- Job: closes one long side of a tracked drilling machine's deck and stiffens its edge.
- Datum: x from the deck's front face, y from the centre plane, z from the floor.
- Deck: edge at y 538, z 630 to 650, running from x 12 to 4,038.
- End plates to join: front at x 0 to 12, z 385 to 650; rear at x 4,038 to 4,050, z 505 to 650. A cross plate meets the inside at x 410, from z 385 to 630.
- Track unit, fitted from the side: x 481 to 2,685, up to z 550, out to y 575. Its ends are round, 275 mm in radius about the wheels' axles at z 275: the front wheel's at x 756, the rear wheel's at x 2,410.
- Loads: a roof jack presses the deck down with up to 152 kN at x 105; a floor jack presses it up at x 320.
- The machine climbs 15° ramps.
- Outer limit: y 575.
- Wet, muddy, knocked by rock. 120 a year.

The track unit shares the skirt's plane and goes in from the side, so the skirt has to arch over it. The arch runs from x 450 to 2,720 and up to z 585, which leaves at least 30 mm at the ends and 35 above the chain. Its corners have 190 mm radii.

In front of the arch the plate is 265 mm deep. If it alone took the jacks' couple, 152 kN × 215 mm = 32.7 kN m, a 12 mm plate would see 233 MPa. S355 carries that.

Behind x 3,650 the lower edge rises from 385 to 505 mm. Seen from under the rear wheel, both corners lie about 17° up, so the tail clears a 15° ramp.

It is one flat laser-cut piece with no bends. Its inner face lies against the edges of deck, end plates and cross plate for welding.

The model, in CadQuery:

```python
"""Skirt, drawn flat: x runs as in the brief, and y is the height above the floor.

z = 0 is the middle of the plate, which stands 544 from the machine's centre plane.
"""

import cadquery as cq

SKIN = 12
DECK_L = 4050
DECK_Z = 650
SKIRT_Z, ARCH_Z, ARCH_X, UNDERCUT_X, TAIL_Z = 385, 585, (450, 2720), 3650, 505

arch = [(ARCH_X[0], SKIRT_Z), (ARCH_X[0] + 15, ARCH_Z), (ARCH_X[1] - 15, ARCH_Z), (ARCH_X[1], SKIRT_Z)]

result = (
    cq.Workplane("XY", origin=(0, 0, -SKIN / 2))
    .polyline([(0, DECK_Z), (0, SKIRT_Z), *arch, (UNDERCUT_X, SKIRT_Z), (DECK_L, TAIL_Z), (DECK_L, DECK_Z)])
    .close()
    .extrude(SKIN)
    .edges("|Z")
    .filter(lambda e: abs(e.Center().y - ARCH_Z) < 0.01)
    .fillet(190)
)
```
